- Purpose: carries the front of a cart's tub when it is level, guides it home and holds the drawbar straight.
- Datum: the middle of a 19 × 4.5 mm slot in the drawbar's 4 mm thick top. The slot's long side lies crosswise, and the post is welded there.
- Catch: lands 53 mm above the datum. It is a 3 mm floor, 52 mm wide, with an oval hole 28 mm across and 18 mm along, centred over the datum.
- It may come down 12 mm off to either side, and must lift off again under side load.
- If the tub is let down well askew, its 25 mm frame tube should land on the post and not on the pedal gear.
- With the catch home, that tube crosses above the datum, its underside 75 mm up.
- A 6 mm lever stands on the centreline, from 16 mm ahead of the datum forward.
- Loads: 1,800 N down, 950 N sideways at the top.
- 20,000 a year; mud and rain.

The catch needs a seat and a guide, and one folded plate gives both. The post is a U of 4 mm S235, 42 mm wide and 53 mm high, with its web across the cart.

The web's top carries a tongue 24 mm wide, which has nearly 2 mm of play a side in the hole. It is straight for 2 mm, then tapers to a 2 mm radius 20 mm up, about 1.6 mm below the frame tube. That blunt tip still enters when the 28 mm hole is 12 mm off. With no undercut, the catch lifts off under side load.

The flanges point forward, 20 mm at the foot and 31 mm at the top, to take the frame if it lands askew. They stand 34 mm apart, so the lever moves freely between them. They also stiffen the foot: 950 N at 54 mm bends it with only about 17 MPa.

An 18 mm tab drops into the drawbar's slot and places the post for welding. It stops 0.5 mm short of the far side. Blanked in one stroke, then folded on the brake.

CAD program (FreeCAD, mm):

```python
"""Latch post, drawn lying down: y runs up from the drawbar's top, z forward from the web's rear face, 2 mm behind the slot's middle."""

import math

import FreeCAD as App
import Part
from FreeCAD import Vector

CATCH_T = 3
REAR_T = 4  # thickness of the drawbar's top
POST_H = 53
POST_W = 42
POST_T = 4
POST_FOOT, POST_REACH = 20, 31  # its flanges reach forward, and take the frame if the tub is let down askew
POINT_W, POINT_H, POINT_R = 24, 22, 2
TAB_W, TAB_PLAY = 18, 0.5  # the post's foot stands in a slot for welding
POST_SIDE = [(0, 0, 0), (0, POST_FOOT, 2), (POST_H, POST_REACH, 3), (POST_H, 0, 0)]
POINT = [(POINT_W / 2, POST_H, 0), (POINT_W / 2, POST_H + CATCH_T, 3)]
POINT += [(0, POST_H + POINT_H, POINT_R), *[(-x, y, r) for x, y, r in POINT[::-1]]]
TAB = [(-TAB_W / 2, 0, 0), (-TAB_W / 2, TAB_PLAY - REAR_T, 2), (TAB_W / 2, TAB_PLAY - REAR_T, 2), (TAB_W / 2, 0, 0)]


def rounded(corners):
    points = [Vector(x, y, 0) for x, y, r in corners]
    ends, arcs = [], []
    for i, p in enumerate(points):
        r = corners[i][2]
        if not r:
            ends.append((p, p))
            arcs.append(None)
            continue
        back = (points[i - 1] - p).normalize()
        ahead = (points[(i + 1) % len(points)] - p).normalize()
        half = back.getAngle(ahead) / 2
        start = p + back * (r / math.tan(half))
        end = p + ahead * (r / math.tan(half))
        middle = p + (back + ahead).normalize() * (r / math.sin(half) - r)
        ends.append((start, end))
        arcs.append(Part.Arc(start, middle, end).toShape())
    edges = []
    for i, arc in enumerate(arcs):
        edges.append(Part.LineSegment(ends[i - 1][1], ends[i][0]).toShape())
        if arc:
            edges.append(arc)
    return Part.Face(Part.Wire(edges))


def folded(side, width, t, bend=1):
    """A U of sheet along y, its web on z = 0, bent at an inside radius of so many thicknesses."""
    length, reach = max(c[0] for c in side), max(c[1] for c in side)
    section = [
        (-width / 2, reach, 0),
        (-width / 2, 0, (bend + 1) * t),
        (width / 2, 0, (bend + 1) * t),
        (width / 2, reach, 0),
        (width / 2 - t, reach, 0),
        (width / 2 - t, t, bend * t),
        (t - width / 2, t, bend * t),
        (t - width / 2, reach, 0),
    ]
    u = rounded(section).rotated(Vector(0, 0, 0), Vector(1, 0, 0), 90).extrude(Vector(0, length, 0))
    # a third of a turn about the diagonal takes x to y and y to z
    flank = rounded(side).rotated(Vector(0, 0, 0), Vector(1, 1, 1), 120).translated(Vector(-width, 0, 0))
    return u.common(flank.extrude(Vector(2 * width, 0, 0)))


post = folded(POST_SIDE, POST_W, POST_T)
for outline in (POINT, TAB):
    post = post.fuse(rounded(outline).extrude(Vector(0, 0, POST_T)))

result = post.removeSplitter()
Part.show(result)
```
